- One of two coils, facing each other, that steer an electron beam along one axis. Their field has to be as even as possible across a beam tube of 52 mm bore.
- Inside neighbour: a finished coil layer, 84 mm outside diameter.
- Outside neighbour: a ferrite ring, 98 mm bore, from 10 to 126 mm above the foot of the common former. It slides on last.
- Current: up to 5 A, changing fast as the beam jumps over the powder.
- Leads leave at the upper end.
- Sits in air, is not cooled directly and must not shift once set.
- 24 a year.

The space is a sleeve 7 mm thick, so the coil is a saddle that lies round the layer below: 84.1 mm inside, 96 mm outside, with 1 mm left for the ferrite ring to pass. It runs from 20 to 120 mm, wholly inside the ferrite. The saddle covers 80° to each side and has a window 47 mm wide and 64 mm high. The lengthwise conductors therefore lie between about 31° and 80°, centred near 56°. That is close to the 60° at which a pair of saddles gives its most even field. I wind it from litz wire, because solid wire of that section would heat up and lag at fast changes. It is wound in a slotted form and impregnated, so it keeps its shape when it comes off.

The part in build123d (millimetres):

```python
"""Y deflection coil."""

import math
from build123d import *

XP = (1, 0, 0)
YP = (0, 1, 0)
UP = (0, 0, 1)
HERE = Location()
ADD = Mode.ADD
CUT = Mode.SUBTRACT


def both(size, centre=0):
    return (centre - size, centre + size)


FORMER_D = 72
SADDLE_T = 6
SADDLE_COIL_Z = (20, 120)


def rounded(points, closed):
    """Lines and arcs through (point, corner radius)."""
    corners = []
    for k, (p, r) in enumerate(points):
        if not r:
            corners.append([p])
            continue
        a, b = (points[k - 1][0] - p).normalized(), (points[(k + 1) % len(points)][0] - p).normalized()
        half = math.acos(a.dot(b)) / 2
        corners.append([p + a * (r / math.tan(half)), p + (a + b).normalized() * (r / math.sin(half) - r), p + b * (r / math.tan(half))])
    edges = []
    for k, corner in enumerate(corners):
        if len(corner) == 3:
            edges.append(Edge.make_three_point_arc(*corner))
        if closed or k < len(corners) - 1:
            edges.append(Edge.make_line(corner[-1], corners[(k + 1) % len(corners)][0]))
    return Wire(edges)


def outline(*points):
    """A sketch through (u, v) or (u, v, corner radius)."""
    return Face(rounded([(Vector(*p[:2]), p[2] if len(p) > 2 else 0) for p in points], closed=True))


def oblong(us, vs, r=0):
    return outline((us[0], vs[0], r), (us[1], vs[0], r), (us[1], vs[1], r), (us[0], vs[1], r))


def prism(sketch, axis, span, mode=ADD):
    """Extrudes a sketch along an axis; its u, v are y, z (X), x, z (Y) or x, y (Z)."""
    plane, way = {"X": (Plane.YZ, XP), "Y": (Plane.XZ, YP), "Z": (Plane.XY, UP)}[axis]
    extrude(sketch.moved(Pos(Vector(way) * min(span)) * plane.location), amount=abs(span[1] - span[0]), dir=way, mode=mode)


def turned(*points, at=HERE, arc=(0, 360), mode=ADD):
    """Revolves the profile (diameter, z[, corner radius]) about z."""
    profile = outline(*[(p[0] / 2, *p[1:]) for p in points]).moved(at * Rot(0, 0, arc[0]) * Plane.XZ.location)
    revolve(profile, Axis.Z.located(at), arc[1] - arc[0], mode=mode)


def ring(outer, inner, zs, **how):
    turned((inner, zs[0]), (outer, zs[0]), (outer, zs[1]), (inner, zs[1]), **how)


d = FORMER_D + 2 * SADDLE_T

with BuildPart() as coil:
    ring(d + 2 * SADDLE_T, d + 0.1, SADDLE_COIL_Z, arc=(-80, 80))
    prism(oblong(both(0.28 * d), (38, 102), 8), "X", (0, d), CUT)

result = coil.part
```
